Background: an upright video microscope needs a body that joins its objective to the housing of its second lens. Heights are in mm from the tube's lower end.

- Below: an objective with a male RMS thread, 20.32 mm x 36 per inch, 6 long.
- Lamp hood: slides over the lowest 11 with a 24 bore; two M3 set screws press at height 5.
- Holder: a slit 24 bore clamps from 48 to 108.
- Above: the lens housing stands on a shoulder at 159, with a female M22 x 0.75 thread, 10 deep.
- Light leaves a 7 mm stop at height 42 and spreads by 0.04 mm per mm on every side. It must not touch the wall, and stray light must not reach the camera.
- The stop's mount is 15 in diameter.
- A knock of 20 N may hit the camera at height 290.
- Handled daily, indoors. 40 a year.

The bore follows from the light. At the upper end, 125 mm past the stop, the bundle is 7 + 2 x 0.04 x 125 = 17 mm wide, so the bore is 18 mm. Matt black paint inside swallows what strays.

Brass C360 takes the fine threads well. Drawn tube saves boring 167 mm from solid. The whole outside is turned on a centre, which keeps clamp seat, shoulder and upper thread in line; the objective's thread follows in a collet. Chrome protects the outside from hands.

The outside is 23.96 mm, a close sliding fit in both 24 mm bores. Over the RMS thread 1.8 mm of wall is left under the hood's set screws.

From 110 to 142 mm the tube has a 21 mm neck with a 1.5 mm wall. The knock bends it there with 20 x 180 = 3,600 N mm; over 418 mm³ that is 9 MPa, which is harmless.

The part in build123d (millimetres):

```python
"""Lens tube."""

from functools import cache
from build123d import *

LEAD_IN = 0.5
SLIP = 0.04
TUBE_D, TUBE_BORE, TUBE_Z, TUBE_NECK_D, TUBE_NECK, BARREL_Z = 24, 18, 196, 21, (306, 338), 355
RMS_D, RMS_PITCH, RMS_L = 20.32, 0.706, 6  # RMS objective thread, 0.8 in x 36
TUBE_THREAD, FINE_PITCH, TUBE_THREAD_L, RELIEF = 22, 0.75, 8, 1.5


def turned(outside, inside=()):
    """The half section of a round piece. Both sides run up z as (diameter, z), or (diameter, z, R) at the end of an arc."""
    inside = inside or [(0, outside[0][1]), (0, outside[-1][1])]
    path = [*outside, *inside[::-1], outside[0]]
    with BuildSketch(Plane.XZ) as section:
        with BuildLine():
            for a, b in zip(path, path[1:]):
                if len(b) > 2:
                    RadiusArc((a[0] / 2, a[1]), (b[0] / 2, b[1]), -b[2])
                elif a[:2] != b[:2]:
                    Line((a[0] / 2, a[1]), (b[0] / 2, b[1]))
        make_face()
    return section.sketch


def land(d, low, high, below=LEAD_IN, above=LEAD_IN):
    """A diameter between two heights, with a chamfer at either end; a bore's chamfers are negative."""
    return [*([(d - 2 * below, low)] if below else []), (d, low + abs(below)), (d, high - abs(above)), *([(d - 2 * above, high)] if above else [])]


def spigot(d, pitch, shoulder, length):
    """A male thread above a shoulder, with its relief."""
    return [*land(d - 1.6 * pitch, shoulder, shoulder + RELIEF, 0, 0), *land(d, shoulder + RELIEF, shoulder + length, 0, 0.6)]


TUBE_L = BARREL_Z - TUBE_Z
NECK_LOW, NECK_HIGH = [z - TUBE_Z for z in TUBE_NECK]
TUBE_OUT = [*land(TUBE_D - SLIP, 0, NECK_LOW, above=0), *land(TUBE_NECK_D, NECK_LOW, NECK_HIGH, 0, 0), *land(TUBE_D - SLIP, NECK_HIGH, TUBE_L, 0, 0), *spigot(TUBE_THREAD, FINE_PITCH, TUBE_L, TUBE_THREAD_L)]
TUBE_IN = [*land(RMS_D, 0, RMS_L + 1.5, 0, 0), *land(RMS_D - RMS_PITCH, RMS_L + 1.5, RMS_L + 4, 0, 0), *land(TUBE_BORE, RMS_L + 4, TUBE_L + TUBE_THREAD_L, 0, 0)]


@cache
def make_lens_tube():
    with BuildPart() as tube:
        revolve(turned(TUBE_OUT, TUBE_IN), Axis.Z)
    return tube.part


result = make_lens_tube()
```
